In a steering servo's gear train, this pinion drives the output gear and is itself driven by a wheel fixed on its end.

- Output gear: 33 teeth, module 0.5, 25 degrees, profile shift -0.5, 11.25 mm between axes. The reduction is 2.75:1.
- Measured from the wheel-side end, the output gear's face lies at 3.9 to 9.4 mm.
- The wheel fills the first 3.4 mm. Its hole follows the pinion's own tooth form with 0.015 mm of play at each flank, and measures 6.50 mm across the tooth tips.
- Axis: a fixed, greased steel pin of 2.98 mm, between faces 9.6 mm apart.
- Stall load: 1.67 N m, or 558 N at the teeth; about 400 rpm when running free.
- 3,000 are needed a year.

A 2.75:1 reduction against 33 teeth means 12 teeth. So few teeth, loaded with 558 N, need thick roots, so the profile is shifted by +0.5, which also keeps the centre distance at 11.25 mm. The root circle becomes 5.25 mm and leaves 1.1 mm of steel round the 3 mm bore.

The teeth are hobbed along the whole bar in 16MnCr5, as the wheel is a separate piece and nothing stops the hob. Over the first 3.4 mm they are turned down to 6.51 mm. Their tips press into the wheel's hole with 0.01 mm of interference and centre it, while the flanks carry the torque through retaining compound, which fills their 0.015 mm of play.

The pinion is case-hardened, then the bore is ground to 3.00 mm for 0.02 mm of play on the pin. At 9.4 mm long it keeps 0.2 mm free between its neighbours. The stub and the bore each have a 0.3 mm lead-in.

CAD program (CadQuery, mm):

```python
"""Pinion 3."""

import math
import cadquery as cq

LEAD_IN, LEAD_IN_ANGLE = 0.3, 30  # on the stub and the bore
TAPER = LEAD_IN * math.tan(math.radians(LEAD_IN_ANGLE))
MODULE, TEETH, SHIFT, BACKLASH, PRESSURE_ANGLE, TRIM = 0.5, 12, 0.5, 0.015, 25, 0.1
WHEEL_3_T = 3.4
PINION_3_L = 9.4
STUB_D = 6.5  # the pinion's teeth are turned down to a spline for its wheel
STUB_PRESS = 0.01
GEAR_3_BORE = 3
TIP_D = MODULE * (TEETH + 2 + 2 * SHIFT - 2 * TRIM)
ROOT_D = MODULE * (TEETH - 2.5 + 2 * SHIFT)


def half_tooth(r):
    """Half the angle, in radians, that an involute tooth covers at radius r."""
    angle, pitch_r = math.radians(PRESSURE_ANGLE), MODULE * TEETH / 2
    thickness = MODULE * (math.pi / 2 + 2 * SHIFT * math.tan(angle)) - BACKLASH
    local = math.acos(min(1, pitch_r * math.cos(angle) / r))
    return thickness / 2 / pitch_r + (math.tan(angle) - angle) - (math.tan(local) - local)


def polar(r, angle):
    return r * math.cos(angle), r * math.sin(angle)


def gear_outline():
    """Involute teeth with round roots, the first of them on +X."""
    tip, root, pitch = TIP_D / 2, ROOT_D / 2, 2 * math.pi / TEETH
    foot = root + 0.3 * MODULE
    radii = [foot + (tip - foot) * k / 4 for k in range(5)]
    outline = cq.Workplane("XY").moveTo(*polar(foot, -half_tooth(foot)))
    for k in range(TEETH):
        middle = k * pitch
        up, down = ([polar(r, middle + side * half_tooth(r)) for r in radii] for side in (-1, 1))
        outline = (
            outline.spline(up[1:], includeCurrent=True)
            .threePointArc(polar(tip, middle), down[-1])
            .spline(down[-2::-1], includeCurrent=True)
            .threePointArc(polar(root, middle + pitch / 2), polar(foot, middle + pitch - half_tooth(foot)))
        )
    return outline.close()


def bore_with_lead_in(d, depth):
    """What is cut away for a seat that goes down from the origin."""
    return (
        cq.Workplane("XZ")
        .polyline([(0, 0), (d / 2 + TAPER, 0), (d / 2, -LEAD_IN), (d / 2, -depth), (0, -depth)])
        .close()
        .revolve(360, (0, 0), (0, 1))
    )


def stub_pinion(length, stub_l):
    """A pinion whose lower end is turned down to press into its wheel."""
    r = (STUB_D + STUB_PRESS) / 2
    turned_off = (
        cq.Workplane("XZ")
        .polyline([(r - TAPER, 0), (TIP_D, 0), (TIP_D, stub_l), (r, stub_l), (r, LEAD_IN)])
        .close()
        .revolve(360, (0, 0), (0, 1))
    )
    return gear_outline().extrude(length).cut(turned_off)


teeth, bore = stub_pinion(PINION_3_L, WHEEL_3_T), bore_with_lead_in(GEAR_3_BORE, PINION_3_L)

result = teeth.cut(bore.translate((0, 0, PINION_3_L)))
```
